The plate joins a loader's arm and lift drive to guide blocks on a column. Positions are (across, up) in mm from the column's mid-plane and the plate's mid-height, seen from the column, with right and up positive.

- Column side: four guide blocks centred at (-57, ±53) and (93, ±53), 70 wide, steel bodies 78.6 high, M8 threads 57 × 45 apart.
- Column side: a buffer lug, M8 at (-6, 52.5) and (22, 52.5); a guard, M5 at (-170, ±66).
- Arm side: a flange 170 × 200, six M16 at (±64, 0 and ±53), 10 mm dowels at (-57, ±86); earth, M6 at (92, 0).
- Arm side: a drive plate 130 × 196, four M10, 90 × 160 apart round (-153.8, 0). Its 67.7 mm pinion passes through and needs 5 mm sideways.
- Edges: cover M5 left at 0, ±80, top at -180, 0; switches M4 top at 29, 47, right at -45, -61; cable chain M6 right at -10, 18.
- Moment: 3.4 kN m. 100 a year.

Four blocks run freely only if they bolt to one flat face. The plate is therefore laser-cut from S235 with stock in its thickness, then milled on both sides to 20 mm.

It measures 360 × 200 mm. That covers the blocks' steel bodies and reaches 6 to 7 mm past the outer block and the drive plate.

The arm's flange lies over many of the block screws, so all their heads sink into counterbores 8.5 mm deep. The moment loads each block with 3,400/(2 × 0.106) = 16 kN, or 4 kN a screw, and 11.5 mm of steel remains under the heads.

The M16 holes are tapped straight through and sit between the block screws, with at least 7 mm of metal to the nearest counterbore. An 84 mm hole lets the pinion in with its 5 mm of side room.

All holes in the face are cut from the arm's side in one set-up. Both rims are chamfered 0.5 mm.

The model, in CadQuery:

```python
"""Carriage plate. The face toward the arm is z = 0; the guide blocks bear on the other."""

from math import cos, pi, radians, sin, tan
import cadquery as cq

PITCH = {4: 0.7, 5: 0.8, 6: 1, 8: 1.25, 10: 1.5, 12: 1.75, 14: 2, 16: 2}
CLEAR = {4: 4.5, 5: 5.5, 6: 6.6, 8: 9, 10: 11, 12: 13.5, 14: 15.5, 16: 17.5}
COUNTERBORE = {6: (11, 6.5), 8: (14, 8.5)}
EDGE_BREAK = 0.5
BRACKET_T = 3
BUFFER_H = 29
LIFT_PLATE_PITCHES = (90, 160)
COLUMN_X = 200
PAD_T = 10
PAD_FACE = -COLUMN_X / 2 - PAD_T
RAIL_YS = (-57, 93)
BLOCK_H = 36
BLOCK_BOLTS = (45, 57)
BLOCK_SPACING = 106
RACK_Y = -100
RACK_H = 24
LIFT_MODULE = 2
LIFT_LEAD = 200
LIFT_RADIUS = LIFT_LEAD / (2 * pi)
PINION_Y = RACK_Y - RACK_H + LIFT_MODULE - LIFT_RADIUS
STOP_Z = 2160
ARM_Z = 1496
LIFT_UP = 470
LOW_SWITCH_Z = 1543
LOW_BRACKET_SCREWS = (-8, 8)
CARRIAGE_T, CARRIAGE_H, CARRIAGE_NEAR, CARRIAGE_FAR = 20, 200, -225, 135
CARRIAGE_BACK = PAD_FACE - BLOCK_H
CARRIAGE_FRONT = CARRIAGE_BACK - CARRIAGE_T
CARRIAGE_Z = ARM_Z + CARRIAGE_H / 2
DOWEL_D = 10
DOWEL_GRIP = 0.02
PINION_HOLE = 84
LUG_Y = 8
LUG_H = 25
LUG_Z = STOP_Z - LIFT_UP - BUFFER_H - LUG_H
SWITCH_Y = 38
COVER_SCREW_ZS, COVER_SCREW_YS = (-80, 0, 80), (-180, 0)
LINK_P = 46
LINK_H = 38
LINK_BEND = 36
CHAIN_X = -162
CHAIN_BEND_Z = 2030
FIXED_LINKS = 14
MOVING_LINKS = 8
CHAIN_END_BOLT = 62
CHAIN_BRACKET_BOLT = 16


def grid(dx, dy, x=0.0, y=0.0):
    return [(x + i * dx / 2, y + j * dy / 2) for i, j in ((1, 1), (-1, 1), (-1, -1), (1, -1))]


BLOCK_CENTRES = [(y, s * BLOCK_SPACING / 2) for y in RAIL_YS for s in (-1, 1)]
BLOCK_HOLES = [p for y, z in BLOCK_CENTRES for p in grid(BLOCK_BOLTS[1], BLOCK_BOLTS[0], y, z)]
FLANGE_HOLES = [(y, z) for y in (-64, 64) for z in (-BLOCK_SPACING / 2, 0, BLOCK_SPACING / 2)]
DOWEL_HOLES, ARM_EARTH = [(-57, -86), (-57, 86)], [(92, 0)]  # all clear of the arm's tube, which holds vacuum
CARRIAGE_DRIVE_HOLES = grid(*LIFT_PLATE_PITCHES, PINION_Y)
LUG_SCREWS = [(LUG_Y + s, LUG_Z + LUG_H / 2 - CARRIAGE_Z) for s in (-14, 14)]
GUARD_HOLES = [(-170, -66), (-170, 66)]
SWITCH_HOLES = [(0, -9), (0, 9)]
CHAIN_BOLT_ZS = (-14, 14)


def chain_pins():
    """Each pin's x and z, and the heading of the link that starts there, from the column's end to the carriage's."""
    headings = [90] * FIXED_LINKS + list(range(90 + LINK_BEND, 270, LINK_BEND)) + [270] * MOVING_LINKS
    x, z, pins = CHAIN_X - sum(LINK_P * cos(radians(h)) for h in headings), CHAIN_BEND_Z - FIXED_LINKS * LINK_P, []
    for heading in headings + [270]:
        pins.append((x, z, heading))
        x, z = x + LINK_P * cos(radians(heading)), z + LINK_P * sin(radians(heading))
    return pins


CHAIN_PINS = chain_pins()
CHAIN_MOVING_Z = CHAIN_PINS[-1][1] - CHAIN_END_BOLT
CHAIN_BOLT_X = CHAIN_X + LINK_H / 2 + BRACKET_T - CHAIN_BRACKET_BOLT


def facing(origin, z):
    """A place whose z axis points the given way."""
    return cq.Location(cq.Plane(origin=origin, xDir=(0, 0, 1), normal=z))


def drilled(place, steps):
    """A blind hole down the place's z axis: (diameter, depth) steps, the last ending in a 118 degree point."""
    points, top = [(0, 0)], 0
    for d, depth in steps:
        points += [(d / 2, -top), (d / 2, -depth)]
        top = depth
    points.append((0, -top - d / 2 / tan(radians(59))))
    tool = cq.Workplane("XZ").polyline(points).close().revolve(360, (0, 0, 0), (0, 1, 0))
    return cq.Workplane(obj=tool.val().moved(place))


def tapped(place, size, depth):
    """Blind threads; the core hole goes two pitches deeper."""
    return drilled(place, [(size, depth), (round(size - PITCH[size], 1), depth + 2 * PITCH[size])])


def carriage_edge_holes():
    """Place, thread and depth of the holes in the plate's edges, for the cover, the limit switches and the chain bracket."""
    z = CARRIAGE_T / 2
    return ([((CARRIAGE_NEAR, v, z), (-1, 0, 0), 5, 11) for v in COVER_SCREW_ZS]
            + [((y, CARRIAGE_H / 2, z), (0, 1, 0), 5, 11) for y in COVER_SCREW_YS]
            + [((SWITCH_Y + y, CARRIAGE_H / 2, z), (0, 1, 0), 4, 9) for _, y in SWITCH_HOLES]
            + [((CARRIAGE_FAR, LOW_SWITCH_Z - CARRIAGE_Z + v, z), (1, 0, 0), 4, 10) for v in LOW_BRACKET_SCREWS]
            + [((CARRIAGE_FAR, CHAIN_MOVING_Z - CARRIAGE_Z + v, CHAIN_BOLT_X - CARRIAGE_FRONT), (1, 0, 0), 6, 11) for v in CHAIN_BOLT_ZS])


plate = (
    cq.Workplane("XY")
    .moveTo((CARRIAGE_NEAR + CARRIAGE_FAR) / 2, 0)
    .rect(CARRIAGE_FAR - CARRIAGE_NEAR, CARRIAGE_H)
    .extrude(CARRIAGE_T)
    .faces("|Z").edges().chamfer(EDGE_BREAK)
    .pushPoints([(PINION_Y, 0)]).circle(PINION_HOLE / 2).cutBlind(CARRIAGE_T)
    .pushPoints(CARRIAGE_DRIVE_HOLES).circle(10 / 2).cutBlind(CARRIAGE_T)
    .pushPoints(BLOCK_HOLES + LUG_SCREWS).circle(CLEAR[8] / 2).cutBlind(CARRIAGE_T)
    .pushPoints(BLOCK_HOLES + LUG_SCREWS).circle(COUNTERBORE[8][0] / 2).cutBlind(COUNTERBORE[8][1])
    .pushPoints(FLANGE_HOLES).circle(16 / 2).cutBlind(CARRIAGE_T)
    .pushPoints(DOWEL_HOLES).circle((DOWEL_D - DOWEL_GRIP) / 2).cutBlind(CARRIAGE_T)
    .pushPoints(GUARD_HOLES).circle(5 / 2).cutBlind(CARRIAGE_T)
    .pushPoints(ARM_EARTH).circle(6 / 2).cutBlind(CARRIAGE_T)
)
for at, out, size, depth in carriage_edge_holes():
    plate = plate.cut(tapped(facing(at, out), size, depth))

result = plate
```
